- Closes the ring-shaped gap between a spacecraft's central tube and its front dust sheet. Each piece closes half of the ring.
- All radii are from the tube's axis. Tube: 450 mm outside. Opening in the dust sheet: 476.5 mm.
- The tube ends in a flange of 468.5 mm radius, on the side from which this part is fitted. The flange is already in place.
- Twelve M4 threads lie behind the dust sheet, on a radius of 485.3 mm and 30 degrees apart.
- The dust sheet is 1 mm aluminium.
- Environment: vacuum, and fine dust at 68 km/s from the front. Launch gives 7 g.
- Yearly need: 2.

The dust should meet the same barrier here as on the sheet beside it, so the part is 1 mm 6061 aluminium, laser-cut flat.

A full ring that fits the 450 mm tube cannot pass the 468.5 mm flange. Two halves can come in from the sides, behind the flange. They leave 0.1 mm between their ends, too little to matter.

The inner radius is 450.3 mm, close to the tube but free of it. The outer radius is 498.5 mm, which laps the dust sheet by 22 mm and leaves 11 mm of metal outside the screw holes. Each half has six 4.5 mm holes for the existing M4 threads. The first lies about 10 degrees from one joint and the last 20 degrees from the other, so no screw falls on a joint, and both halves are the same part.

CAD program (build123d, mm):

```python
"""Front collar."""

from build123d import *

LAUNCHER_R = 468.5  # 937 mm clamp-band ring of the launcher
LOWER_R = 450
FRONT_T = 1
COLLAR_LAP, COLLAR_SPLIT = 22, 115  # lap over the dust sheet, and the joint's angle round the tube, counted like that of BRACES
BRACES = range(7, 360, 30)
BRACE_SCREWS = [(485, -18), (552, -18)]
CLEAR = {3: 3.4, 4: 4.5, 5: 5.5, 6: 6.6, 10: 11, 12: 14}


def at(azimuth, radius=0, z=0):
    return Rot(0, 0, azimuth) * Pos(radius, 0, z)


def xy(place):
    return tuple(place.position)[:2]


def ring(inner, outer, t, *holes):
    """A flat ring, or a disc; each of holes is a diameter and its places."""
    with BuildPart() as part:
        with BuildSketch():
            Circle(outer)
            if inner:
                Circle(inner, mode=Mode.SUBTRACT)
            for d, places in holes:
                with Locations(*places):
                    Circle(d / 2, mode=Mode.SUBTRACT)
        extrude(amount=t)
    return part.part


def brace_screws(k):
    """The inner (0) or the outer (1) screw of every brace."""
    return [xy(at(azimuth) * Pos(BRACE_SCREWS[k])) for azimuth in BRACES]


def make_collar(outer, t, *holes):
    """One half, toward +y."""
    with BuildPart() as collar:
        add(ring(LOWER_R + 0.3, outer, t, *holes))
        split(bisect_by=Plane.XZ.offset(-0.05), keep=Keep.BOTTOM)
    return collar.part


result = make_collar(LAUNCHER_R + 8 + COLLAR_LAP, FRONT_T, (CLEAR[4], [xy(at(-COLLAR_SPLIT) * Pos(p)) for p in brace_screws(0)]))
```
